Terminals on a strip slide along a track to a crimping station. This part covers them and keeps them in line. Datum: crimp centre x = 0, strip cutting plane y = 0 (rear positive), track top z = 0.

- Barrels: y 0.2 to 2.4, 3.5 high; y 4.2 to 6.9, 2.4 high. Contact: y 9 to 20, 2.4 high. Necks between them are 0.25 mm thick.
- The strip enters near x −114 and may wander 0.1 mm in y.
- Crimping blades, x ±9.5, come down from y 0.3 to 7. Below z 7 they stay within x ±6.7.
- At the station the wire's end must stop behind the second barrel, and a crimp that sticks to the rising blades must be held down.
- The wire stop must be settable up to 2 mm rearwards.
- Track: M4 threads at (−102, 39) and (−39, 39). Its own screws at (−46, 30) and (−31, 30) stay reachable from above; they sit in slots that let the track, with the cover on it, be set up to 2 mm rearwards.
- An inlet plate is screwed on top at the left end.
- Room: y up to 46, z up to 13; but only z 9 for y up to 10, where the feed pawl passes, and z 11 for x above −14, under the ram.
- 1,000 a year.

The 1.8 mm gap between the barrels is the best place to hold the strip. A rib 1.6 mm wide runs in it, 0.1 mm clear on each side, with its underside 2 mm above the track. It stops at x −11, short of the blades. Behind it a tunnel 3 mm high clears the contacts under a 4 mm roof. At the left end the rib is pointed and the tunnel's roof rises, to take a new strip.

At the station a blade 1.1 mm thick hangs at y 7.5 to 8.6, between barrel and contact. It stops the wire, and its lower edge, at z 0.6, holds the neck down when the crimping blades rise.

On one piece with the rib, this wire stop could go back only 0.1 mm before the rib met the second barrel. So it is a piece of its own: its foot, 1.5 mm thick, lies on the cover, two slots allow 2 mm of setting to the rear, and the cover's edge behind the blade lies at y 10.6. Even so this contact leaves the stop 0.4 mm; the full 2 mm takes a strip whose contact starts behind y 10.6. The slots lie one behind the other, which keeps the blade square. Forwards they give it about 0.2 mm, and the crimping blades are 0.5 mm away. Two M3 x 5 button-head screws hold the foot. They end 0.5 mm above the tunnel, and their heads reach z 10.2, under the ram's 11.

The cover itself has plain holes for its M4 screws. Their play of 0.25 mm is more than the rib has, so the cover is screwed down with a strip under it. Holes of 8 mm lie over the track screws. With the track set 2 mm back they leave 2 mm beside the screw's axis, where a 3 mm hexagon key needs 1.7 mm; 6.6 mm would leave only 1.3 mm. Two M4 threads take the inlet plate. The front one opens into the tunnel: its screw may go in no deeper than 4 mm, or it catches the contacts. Cover and wire stop are milled from C45 and blackened; the cover is 7 mm thick.

The part in OpenSCAD (millimetres):

```openscad
// Cover guide and its wire stop.

$fn = 96;
eps = 0.01;

CLEAR_M4 = 4.5;
KEY_HOLE = 8;  // takes a 3 mm key, even with the track set 2 mm back

STACK = 7;
SUPPORT_Y = STACK + 0.5;
TRACK_SCREWS = [[-46, 30], [-31, 30]];
WIRE_STOP_T = 1.1;
STOP_SHIFT = 2;  // setting of the wire stop, to the rear
EDGE_Y = SUPPORT_Y + WIRE_STOP_T + STOP_SHIFT;  // of the cover, behind the wire stop
COVER_X = [-114.5, 1.5];
COVER_Y = [2.5, 44];
COVER_T = 7;
COVER_SCREWS = [[-102, 39], [-39, 39]];
RIB_Y = 4.1;  // the rib runs between the two barrels
RIB_Z = 2;
TUNNEL_Y = 24;
TUNNEL_Z = 3;
RIB_END = -11;
MOUTH_X = COVER_X[0] + 15;  // at the mouth the rib is pointed and the roof rises
MOUTH_FLARE = 1;

// the third number of a corner is its radius
COVER = [
    [COVER_X[0], COVER_Y[0] + MOUTH_FLARE, 1],
    [MOUTH_X, COVER_Y[0]],
    [RIB_END, COVER_Y[0], 1],
    [RIB_END, EDGE_Y, 3.2],
    [COVER_X[1], EDGE_Y],
    [COVER_X[1], COVER_Y[1]],
    [COVER_X[0], COVER_Y[1]]
];
TUNNEL = [
    [COVER_X[0] - eps, RIB_Y - MOUTH_FLARE],
    [COVER_X[0], RIB_Y - MOUTH_FLARE],
    [MOUTH_X, RIB_Y],
    [COVER_X[1] + eps, RIB_Y],
    [COVER_X[1] + eps, TUNNEL_Y],
    [COVER_X[0] - eps, TUNNEL_Y]
];
// (x, z) points
MOUTH = [
    [COVER_X[0] - eps, RIB_Z - eps],
    [COVER_X[0] + 9, RIB_Z - eps],
    [COVER_X[0] + 9, RIB_Z],
    [COVER_X[0], TUNNEL_Z + 1.5],
    [COVER_X[0] - eps, TUNNEL_Z + 1.5]
];
WIRE_STOP_Z = 0.6;
WIRE_STOP = [
    [-4.5, SUPPORT_Y + 0.3],
    [-3, SUPPORT_Y],
    [COVER_X[1], SUPPORT_Y],
    [COVER_X[1], SUPPORT_Y + WIRE_STOP_T],
    [-3, SUPPORT_Y + WIRE_STOP_T],
    [-4.5, SUPPORT_Y + 0.7]
];
ENTRY_HOLES = [[-111, 39], [-111, 9]];
ENTRY_D = 4;
FOOT_X = [-7.5, COVER_X[1]];  // the wire stop's foot lies on the cover
FOOT_L = 18;
FOOT_T = 1.5;
STOP_SCREWS = [[-3, 14], [-3, 22]];
STOP_SCREW_D = 3;
STOP_SLOT = 3.2;  // close on the screws, to keep the blade square

function xy(p) = [p[0], p[1]];
function unit(v) = v / norm(v);

// Arc of radius r that rounds corner p between its neighbours a and b.
function arc(a, p, b, r, steps = 24) =
    let (
        u = unit(a - p),
        v = unit(b - p),
        half = acos(u * v) / 2,
        centre = p + unit(u + v) * r / sin(half),
        from = p + u * r / tan(half) - centre,
        to = p + v * r / tan(half) - centre,
        sweep = sign(from[0] * to[1] - from[1] * to[0]) * (180 - 2 * half)
    )
    [for (i = [0 : steps])
        let (t = sweep * i / steps)
        centre + [from[0] * cos(t) - from[1] * sin(t),
                  from[0] * sin(t) + from[1] * cos(t)]];

// A polygon; the third number of a corner is its radius.
module outline(points) {
    n = len(points);
    polygon([for (i = [0 : n - 1])
        each len(points[i]) == 3
            ? arc(xy(points[(i + n - 1) % n]), xy(points[i]),
                  xy(points[(i + 1) % n]), points[i][2])
            : [points[i]]]);
}

// Extrudes (x, z) points from y0 to y1.
module plate(points, y0, y1) {
    translate([0, y1, 0])
        rotate([90, 0, 0])
            linear_extrude(y1 - y0)
                polygon(points);
}

module drill(places, d) {
    for (p = places)
        translate([p[0], p[1], -eps])
            cylinder(d = d, h = COVER_T + 2 * eps);
}

module slots() {
    // the slots end before the wire stop meets the crimper
    for (p = STOP_SCREWS)
        hull()
            drill([p, p - [0, STOP_SHIFT]], STOP_SLOT);
}

// A blade between barrel and contact, on a slotted foot.
module wire_stop() {
    difference() {
        union() {
            translate([0, 0, WIRE_STOP_Z])
                linear_extrude(COVER_T - WIRE_STOP_Z + eps)
                    polygon(WIRE_STOP);

            translate([FOOT_X[0], SUPPORT_Y, COVER_T])
                cube([FOOT_X[1] - FOOT_X[0], FOOT_L, FOOT_T]);
        }

        translate([0, 0, FOOT_T])
            slots();
    }
}

// Two pieces, drawn in place; a ! before either shows it alone.
wire_stop();

difference() {
    linear_extrude(COVER_T)
        outline(COVER);

    // below the rib
    translate([COVER_X[0] - eps, COVER_Y[0] - eps, -eps])
        cube([COVER_X[1] - COVER_X[0] + 2 * eps,
              RIB_Y - COVER_Y[0] + 2 * eps,
              RIB_Z + eps]);

    translate([0, 0, -eps])
        linear_extrude(TUNNEL_Z + eps)
            polygon(TUNNEL);

    plate(MOUTH, COVER_Y[0] - eps, TUNNEL_Y);

    drill(COVER_SCREWS, CLEAR_M4);
    drill(STOP_SCREWS, STOP_SCREW_D);  // wire stop
    drill(ENTRY_HOLES, ENTRY_D);  // entry plate
    drill(TRACK_SCREWS, KEY_HOLE);  // key holes, over the track screws
}
```
